Five cables from a control cabinet plug into a robot track here, low between its beams. The panel stands on a cross member 80 mm wide, which has M6 threads 100 mm either side of the centreline. It holds round sockets with M16, M18, M20 and M25 threads and collars 8 mm larger, and a rectangular 24-pole socket. That one has a 140 x 43 mm flange, needs an opening of 108 x 35 mm, and has M4 screws at ±65 and ±16 mm from its middle. A moving guard passes 71 mm above the cross member, and the beams are 480 mm apart. Power must stay apart from signals, and the metal sockets need a conducting seat. Fitters push and pull the plugs by hand. Build quantity: 100 a year.

Five sockets in a row and only 71 mm of height lead to a low, wide angle. It is laser-cut from 4 mm S235 and bent once, 330 mm wide, with a 60 mm foot on the cross member and a 66 mm upright. That leaves 5 mm under the moving guard.

All sockets sit 42 mm up. The rectangular flange then reaches from 20.5 to 63.5 mm, clear of the bend and just below the top edge. M25 motor power and the 24-pole socket stand on one side of the centre, at 138 and 42 mm. The three signal sockets stand on the other, at 55, 95 and 138 mm.

Round holes are 0.4 mm over thread size, and lock nuts hold the sockets from behind. The large flange's four M4 screws go into threads in the sheet, so nobody has to hold nuts behind it; 4 mm gives them one diameter. Zinc plating protects the steel and still conducts, which paint would not.

The model, in CadQuery:

```python
"""Socket panel."""

import cadquery as cq

NEAR, FAR = -1, 1
SIDES = (NEAR, FAR)
CLEAR = {6: 6.6}
HEAVY_T = 4
TRAY_SCREW_Y = 100
PANEL_W = 330
PANEL_H = 66
PANEL_FOOT = 60
SOCKET_Z = 42
# socket, thread
LEADS = {"motor power": (-138, 25), "arm power": (-42, None), "encoder": (55, 16), "arm signals": (95, 20), "control": (138, 18)}
ROUND_SOCKETS = {"Socket": LEADS["motor power"], "Encoder socket": LEADS["encoder"], "Signal socket": LEADS["arm signals"], "Control socket": LEADS["control"]}
POWER_CUTOUT = (108, 35, 2)
POWER_SCREWS = [(i * 65, j * 16) for i in (-1, 1) for j in (-1, 1)]
GLAND_PLAY = 0.4


def folded_panel():
    """Bent sheet; the inside radius is one thickness."""
    inside, outside = HEAVY_T, 2 * HEAVY_T
    back = PANEL_FOOT / 2
    return (
        cq.Workplane("YZ")
        .moveTo(-back, 0)
        .lineTo(back - outside, 0)
        .tangentArcPoint((outside, outside))
        .lineTo(back, PANEL_H)
        .lineTo(back - HEAVY_T, PANEL_H)
        .lineTo(back - HEAVY_T, outside)
        .tangentArcPoint((-inside, -inside))
        .lineTo(-back, HEAVY_T)
        .close()
        .extrude(PANEL_W / 2, both=True)
    )


def on_back(body, x=0, z=0):
    """Workplane on the panel's back, looking into the sheet."""
    return body.copyWorkplane(cq.Workplane("XZ", origin=(x, PANEL_FOOT / 2, z)))


panel = (
    folded_panel()
    .copyWorkplane(cq.Workplane("XY"))
    .pushPoints([(s * TRAY_SCREW_Y, 0) for s in SIDES])
    .circle(CLEAR[6] / 2)
    .cutBlind(HEAVY_T)
)

for socket, thread in ROUND_SOCKETS.values():
    panel = on_back(panel, -socket, SOCKET_Z).circle((thread + GLAND_PLAY) / 2).cutBlind(HEAVY_T)

width, height, corner = POWER_CUTOUT
cutout = cq.Sketch().rect(width, height).vertices().fillet(corner).reset()
power_x = -LEADS["arm power"][0]
panel = on_back(panel, power_x, SOCKET_Z).placeSketch(cutout).cutBlind(HEAVY_T)
panel = on_back(panel, power_x, SOCKET_Z).pushPoints(POWER_SCREWS).circle(4 / 2).cutBlind(HEAVY_T)

result = panel
```
